A lead screw pushes a flat plastic slide to and fro, and this part joins the screw's nut to the slide. The screw's axis runs parallel to the slide, 18.9 mm above its top face. The nut has a 22 mm flange, a barrel of 10.2 mm diameter and 13 mm length, and two M3 screws 16 mm apart, level with the axis. Two M4 thumb screws with 16 mm heads hold the part to the slide; their threads are 28 mm apart across the axis and 18 mm behind the flange's seat. The drive pushes with 60 N, and with up to 200 N when the slide meets its stop. The place is splashed with dilute acid, and the joint is undone by hand for washing. 150 are needed a year.

The screw pushes above the slide, so the part is a small angle that resists bending at its foot. I cut it from 3.04 mm stainless 304 and bend it once; the steel needs no coating against the splashes.

At the stop, 200 N acts 17.4 mm above the middle of the foot's sheet: 3,480 N mm. Across the two screw holes 33 mm of the foot's width is left, so that is 3,480 / (33 × 3.04² / 6) = 68 MPa, well within what 304 takes.

The upright is 31.9 mm high, 13 mm above the axis, and so backs the nut's flange fully. A 10.6 mm hole passes the barrel, which lies over the foot and saves length. The two M3 threads have 3 mm of steel.

The foot is 28 mm long with 4.5 mm holes. At 28 mm apart, the thumb screws' heads pass the barrel on both sides.

The model, in CadQuery:

```python
"""Dose nut bracket."""

import cadquery as cq

GA11 = 3.04
CLEAR = {3: 3.4, 4: 4.5, 5: 5.5, 6: 6.6, 8: 9, 10: 11}
TR8_NUT_HOLES = [(8, 0), (-8, 0)]
LID_TOP = 365
SLIDE_THICKNESS = 10
SLIDE_PLAY = 0.1
SLIDE_TOP = LID_TOP + SLIDE_PLAY + SLIDE_THICKNESS
DOSE_Z = 394
BRACKET_HOLES = [(18, -14), (18, 14)]

axis = DOSE_Z - SLIDE_TOP
above = 13
bore = 10.6
holes = TR8_NUT_HOLES
d = 3

# Bent sheet with an inside radius of one thickness
bracket = (
    cq.Workplane("XZ")
    .moveTo(0, axis + above)
    .lineTo(0, 2 * GA11)
    .tangentArcPoint((2 * GA11, 0), relative=False)
    .lineTo(28, 0)
    .lineTo(28, GA11)
    .lineTo(2 * GA11, GA11)
    .tangentArcPoint((GA11, 2 * GA11), relative=False)
    .lineTo(GA11, axis + above)
    .close()
    .extrude(21, both=True)
)

nut_holes = (
    cq.Workplane("YZ", origin=(0, 0, axis))
    .circle(bore / 2)
    .pushPoints(holes)
    .circle(d / 2)
    .extrude(GA11)
)
bracket_holes = cq.Workplane("XY").pushPoints(BRACKET_HOLES).circle(CLEAR[4] / 2).extrude(GA11)

result = bracket.cut(nut_holes).cut(bracket_holes)
```
